We supply baking trays with our ten-level oven: ten per oven, 4,000 a year. Customers' trolleys fix the outside size at 600 x 700 mm.

A tray slides in on two ledges. Measured from the tray's centreline, the ledges reach in to 253.5 mm, and their side walls stand at 302.5 mm. A lip 23 mm above the ledges keeps a half-drawn tray from tipping. It reaches in to 290.5 mm, so the tray's rim must pass below it and stay under it.

Each tray holds 2 kg of dough at up to 230 °C, with steam. It is handled hot, knocked about and washed. A frame of 3 mm stainless wire, 598 x 698 mm outside, is there to stiffen the rim, and the tray must hold it for good with no sharp edge.

A tray that is lifted hot all day should be light and spread heat well, so it is 1 mm aluminium 3003. At 4,000 a year a press tool pays. The blank is laser cut, pressed into a pan and trimmed, and then its rim is rolled round the wire.

The pan is 20 mm deep and passes 3 mm below the lips. Its rim reaches 300 mm from the centreline, 9.5 mm under each lip, with 2.5 mm of play to the side walls. The flat floor ends about 282.5 mm out, so it bears on 29 mm of each ledge.

Walls slope outward by 5 mm over their height, which frees the pan from the punch. Inside radii of 4 mm and outer corners of R30 let the metal draw without tearing. The roll goes 240° round the wire, which locks it in and hides the cut edge.

CAD program (CadQuery, mm):

```python
"""Tray. A pressed pan whose rim is rolled round a wire; with flange, as it leaves the press with so much flat in place of the roll."""

import math

import cadquery as cq

SKIN = 1
TRAY_W = 600
TRAY_L = 700
TRAY_RIM = 20
TRAY_CORNER, TRAY_EDGE, TRAY_BEND, RIM_WIRE, CURL = 30, 18, 4.5, 3, 240
CURL_R, WIRE_IN = (RIM_WIRE + SKIN) / 2, RIM_WIRE / 2 + SKIN
flange = None

low, high, edge = SKIN / 2, TRAY_RIM - SKIN / 2, TRAY_EDGE - WIRE_IN


def polar(center, radius, angle):
    a = math.radians(angle)
    return (center[0] + radius * math.cos(a), center[1] + radius * math.sin(a))


# floor outline, from the middle of the +X side
x, y, r = TRAY_L / 2 - TRAY_EDGE, TRAY_W / 2 - TRAY_EDGE, TRAY_CORNER - TRAY_EDGE
floor = (
    cq.Workplane("XY")
    .moveTo(x, 0)
    .lineTo(x, y - r)
    .tangentArcPoint((-r, r))
    .lineTo(r - x, y)
    .tangentArcPoint((-r, -r))
    .lineTo(-x, r - y)
    .tangentArcPoint((r, -r))
    .lineTo(x - r, -y)
    .tangentArcPoint((r, r))
    .close()
)
rim_path = floor.val()

# the wall climbs from (4, low) to (9, high), with a bend at each end
slope = math.degrees(math.atan2(high - low, 9 - 4))
setback = TRAY_BEND * math.tan(math.radians(slope / 2))
foot = (4 - setback, low + TRAY_BEND)
head = (9 + setback, high - TRAY_BEND)
roll = (edge, high - CURL_R)
tight, wide = TRAY_BEND - SKIN / 2, TRAY_BEND + SKIN / 2

# underside of the skin
wall = (
    cq.Workplane("XZ", origin=(x, 0, 0))
    .moveTo(0, 0)
    .lineTo(foot[0], 0)
    .threePointArc(polar(foot, wide, -90 + slope / 2), polar(foot, wide, -90 + slope))
    .lineTo(*polar(head, tight, 90 + slope))
    .threePointArc(polar(head, tight, 90 + slope / 2), polar(head, tight, 90))
)
# rim
if flange:
    wall = wall.lineTo(edge + flange, TRAY_RIM - SKIN).lineTo(edge + flange, TRAY_RIM)
else:
    inner, outer = CURL_R - SKIN / 2, CURL_R + SKIN / 2
    wall = (
        wall.lineTo(edge, TRAY_RIM - SKIN)
        .threePointArc(polar(roll, inner, 90 - CURL / 2), polar(roll, inner, 90 - CURL))
        .lineTo(*polar(roll, outer, 90 - CURL))
        .threePointArc(polar(roll, outer, 90 - CURL / 2), polar(roll, outer, 90))
    )
# upper side of the skin
wall = (
    wall.lineTo(head[0], TRAY_RIM)
    .threePointArc(polar(head, wide, 90 + slope / 2), polar(head, wide, 90 + slope))
    .lineTo(*polar(foot, tight, -90 + slope))
    .threePointArc(polar(foot, tight, -90 + slope / 2), polar(foot, tight, -90))
    .lineTo(0, SKIN)
    .close()
)

result = floor.extrude(SKIN).union(wall.sweep(rim_path, transition="transformed"))
```
